A robot charges when it backs onto its dock, and each pole needs a contact surface on the robot. That makes two per robot, 120,000 a year.

Datum: outer face of the plastic rear wall, y outwards, z = 0 on the floor of a recess in that wall's top edge. The recess is 24.4 mm wide and the wall 1.6 mm thick, curved outside to a 166 mm radius. Across the recess, the outermost 0.6 mm of the wall is cut 0.6 mm lower, to clear a bend. A cover lies at z 0.6. Inside the wall, a 2.4 mm peg stands at y −5.5 on a deck at z −2.1 and rises to the cover. A supply lead will be soldered on inside.

The dock's contact is 5 mm wide and spans z −11.8 to 1.0, with rounded ends. It presses with 0.6 N, comes in at 20° to your surface's normal and may be 6 mm off to either side. It carries 24 V and up to 1.25 A, thousands of times, near a damp mop.

Brass conducts well, bends easily and takes solder, and nickel plating keeps the contact face from tarnishing near the damp mop. At 120,000 a year a progressive die makes the part from 0.5 mm strip.

It is a simple angle. The outer face is 24 mm wide and hangs 10 mm down the wall. Seen at 20°, its half width is 12 × cos 20° = 11.3 mm. Less half the contact, that leaves 8.8 mm to each side, more than the 6 mm asked for.

The tab reaches 8 mm inwards over the wall. Its 2.6 mm hole drops over the peg, and at 0.5 mm thick it fits under the cover, which keeps it down without a screw. The tab also gives room for the solder joint, on its underside: 2.1 mm are free there down to the deck, but only 0.1 mm between tab and cover. The bend has an inner radius of 0.5 mm, equal to the thickness.

The face is flat and the wall curved, so its side edges stand 12² / (2 × 166) = 0.43 mm off the wall, and a hand that lifts or empties the robot could catch on square lower corners. Both are therefore rounded to 1.5 mm, the parts are tumbled before plating to deburr their edges, and the die's burr side faces the wall. The rounding starts 10.5 mm from the middle, which is 10.5 × cos 20° = 9.9 mm seen at 20°; a contact 6 mm off reaches only 6 + 2.5 = 8.5 mm.

CAD program (build123d, mm):

```python
"""Charging plate. Its face lies on the plastic rear wall, its tab over a peg under the cover."""

from build123d import *

DRAFT = 0.6
ALONG_X = Plane.YZ  # sketch in y and z


def disc(d, at=((0, 0),)):
    with BuildSketch() as sketch:
        with Locations(*at):
            Circle(d / 2)
    return sketch.sketch


def prism(sketch, z0, z1, draft=DRAFT, on=Plane.XY):
    """The sketch at true size at z0, narrowing toward z1."""
    way, solids = on.z_dir * (z1 - z0), []
    for face in sketch.faces():
        solid = Solid.extrude(on.offset(z0).location * face, way)
        if draft:
            sides = [f for f in solid.faces() if f.geom_type != GeomType.PLANE or abs(f.normal_at().dot(on.z_dir)) < 0.5]
            solid = solid.draft(sides, Plane(on.offset(z0).origin, z_dir=way), draft)
        solids.append(solid)
    return Compound(solids)


def pocket(sketch, z0, z1, draft=DRAFT, on=Plane.XY):
    """Takes material away from the mouth z0 to the floor z1."""
    add(prism(sketch, z0, z1, draft, on).solids(), mode=Mode.SUBTRACT)


def bent_strip(path, thick, radius, width):
    """Strip along a path in y and z, which is its inner face; it lies to the path's left."""
    with BuildPart() as strip:
        with BuildSketch(ALONG_X.offset(-width / 2)):
            with BuildLine():
                FilletPolyline(*path, radius=radius)
                offset(amount=thick, side=Side.LEFT)
            make_face()
        extrude(amount=width)
    return strip.part


PLATE = dict(width=24, face=10, tab=8, thick=0.5, radius=0.5, hole=2.6, peg=5.5, corner=1.5)

p = PLATE
with BuildPart() as plate:
    add(bent_strip([(-p["tab"], 0), (0, 0), (0, -p["face"])], p["thick"], p["radius"], p["width"]))
    pocket(disc(p["hole"], [(0, -p["peg"])]), 1, -1, 0)
    fillet(plate.edges().group_by(Axis.Z)[0].filter_by(Axis.Y), p["corner"])  # lower corners, which hands can touch; burr side to the wall

result = plate.part
```
